Current enters each phase of a feeder switch through a bushing on the wall, while the blade it feeds is carried from the floor. I need the conductor that joins the bushing to the blade's jaw and absorbs the sideways error between the two, up to 4.5 mm either way.

Origin: the centre of the bushing rod's end face, which is 25.4 mm across and has an M12 thread. A resin ledge 22.4 mm above it can keep your part upright. The jaw's two fingers hang from a level underside 165 mm down, each with an M8 screw, ±18 mm from the middle and 40 mm from the end face toward the wall. An arc chamber with M6 screws, ±16 mm from the middle and 120 mm down, goes on the rear.

It carries 600 A, and 32.5 kA at the peak of a fault, when the next phase pushes with 880 N/m. Keep within 60 mm of the middle, for the barriers' sake. 9,000 a year, in a closed but unheated compartment.

An angle of copper bar does the job in one piece: the upright lies on the rod's end and the short leg carries the jaw. It is ETP copper, 57 × 6.35 mm, laser cut, bent to an 8 mm inside radius and silver plated for its contact faces. At the two M6 holes, below the joint with the bushing, it carries 600 / ((57 − 12) × 6.35) = 2.1 A/mm².

The M12 hole is a level slot, 13.5 mm high and 21 mm long, so the strap can move 4.5 mm either way. The jaw is first slid onto its shut blade, which centres it, and only then is the bolt tightened.

A single bolt would let the strap turn. So its straight top edge ends 22 mm above the bolt, 0.4 mm under the resin ledge, which keeps it upright but lets it slide.

The fingers' screws pass through 9 mm holes. The chamber's M6 threads are cut in the copper itself, so no nuts are needed on the front.

CAD program (build123d, mm):

```python
"""Jaw strap. Its slot takes up what lies between the bushing on the wall and the rotor on the floor.
z = 0 is the underside, 165 below the centre of the rod's end face; that face is y = 0, and the wall lies toward -y."""

import math
from build123d import *

T = 3.04
T_PLATE = 6.35
CLEAR = {6: 6.6, 8: 9, 10: 11, 12: 13.5}  # clearance holes
BUSHING_H = 910
POST_BOLTS = 36
BUS_T = T_PLATE
BUS_R = 8
BUS_HOLE = CLEAR[12]
PAD_WIDE = 57
JAW_W = 38
ROTOR_Y = -258
JAW_H, STRAP_Y, STRAP_OVER, JAW_SET = 745, -218, 22, 4.5  # a jaw is set on its blade, up to 4.5 either way
CHAMBER_BOLTS = [(-16, 45), (16, 45)]


def polar(radius, angle, about=(0, 0)):
    return about[0] + radius * math.cos(math.radians(angle)), about[1] + radius * math.sin(math.radians(angle))


def heading(a, b):
    return math.degrees(math.atan2(b[1] - a[1], b[0] - a[0]))


def outline(points):
    """A closed sketch through (u, v) or (u, v, corner radius)."""
    corners = []
    for k, p in enumerate(points):
        here, radius = Vector(*p[:2]), p[2] if len(p) > 2 else 0
        a, b = ((Vector(*q[:2]) - here).normalized() for q in (points[k - 1], points[(k + 1) % len(points)]))
        half = math.radians(a.get_angle(b)) / 2
        run = radius / math.tan(half)
        corners.append((here + a * run, here + (a + b).normalized() * (radius / math.sin(half) - radius), here + b * run) if radius else (here,))
    edges = []
    for this, following in zip(corners, corners[1:] + corners[:1]):
        if len(this) == 3:
            edges.append(Edge.make_three_point_arc(*this))
        if (following[0] - this[-1]).length > 1e-6:
            edges.append(Edge.make_line(this[-1], following[0]))
    return Face(Wire(edges))


def discs(d, *centres):
    return [Face(Wire.make_circle(d / 2, Plane(origin=(*c, 0)))) for c in centres or [(0, 0)]]


def slot(a, b, wide):
    way, r = heading(a, b), wide / 2
    return outline([(*polar(r * math.sqrt(2), way + turn, end), r) for end, turn in ((b, -45), (b, 45), (a, 135), (a, 225))])


def bent(points, thick=T, radius=None):
    """The section of a folded sheet: one face runs through the points, and the metal lies to its left. A third number is that bend's inside radius."""
    ways = [heading(a, b) for a, b in zip(points, points[1:])]
    near, far = [], []
    for p, before, after in zip(points, ways[:1] + ways, ways + ways[-1:]):
        turn = (after - before + 180) % 360 - 180
        inside = p[2] if len(p) > 2 else radius or thick
        radii = (0, 0) if abs(turn) < 1e-6 else (inside + thick, inside) if turn > 0 else (inside, inside + thick)
        near.append((*p[:2], radii[0]))
        far.append((*polar(thick / math.cos(math.radians(turn / 2)), before + turn / 2 + 90, p), radii[1]))
    return outline(near + far[::-1])


CUT = Mode.SUBTRACT


def extruded(plane, way, sketch, start, end, mode):
    faces = [Pos(Vector(way) * start) * plane.location * face for face in (sketch if isinstance(sketch, list) else [sketch])]
    extrude(faces, amount=end - start, dir=way, mode=mode)


def along_x(sketch, start, end, mode=Mode.ADD):
    """Extrudes a sketch drawn in (y, z)."""
    extruded(Plane.YZ, (1, 0, 0), sketch, start, end, mode)


def along_y(sketch, start, end, mode=Mode.ADD):
    """Extrudes a sketch drawn in (x, z)."""
    extruded(Plane.XZ, (0, 1, 0), sketch, start, end, mode)


def along_z(sketch, start, end, mode=Mode.ADD):
    """Extrudes a sketch drawn in (x, y)."""
    extruded(Plane.XY, (0, 0, 1), sketch, start, end, mode)


POST_HOLES = [(-POST_BOLTS / 2, 0), (POST_BOLTS / 2, 0)]

up, run = BUSHING_H - JAW_H, JAW_SET - (BUS_HOLE - 12) / 2
with BuildPart() as strap:
    along_x(bent([(ROTOR_Y - STRAP_Y - JAW_W / 2, 0), (BUS_T, 0), (BUS_T, up + STRAP_OVER)], BUS_T, BUS_R), -PAD_WIDE / 2, PAD_WIDE / 2)
    fillet(strap.edges().filter_by(Axis.Y).group_by(Axis.Z)[-1], BUS_R)
    along_z(discs(CLEAR[8], *[(x, ROTOR_Y - STRAP_Y) for x, _ in POST_HOLES]), 0, BUS_T, CUT)
    along_y([slot((-run, up), (run, up), BUS_HOLE)] + discs(6, *CHAMBER_BOLTS), 0, BUS_T, CUT)  # M6 for the arc chamber

result = strap.part
```
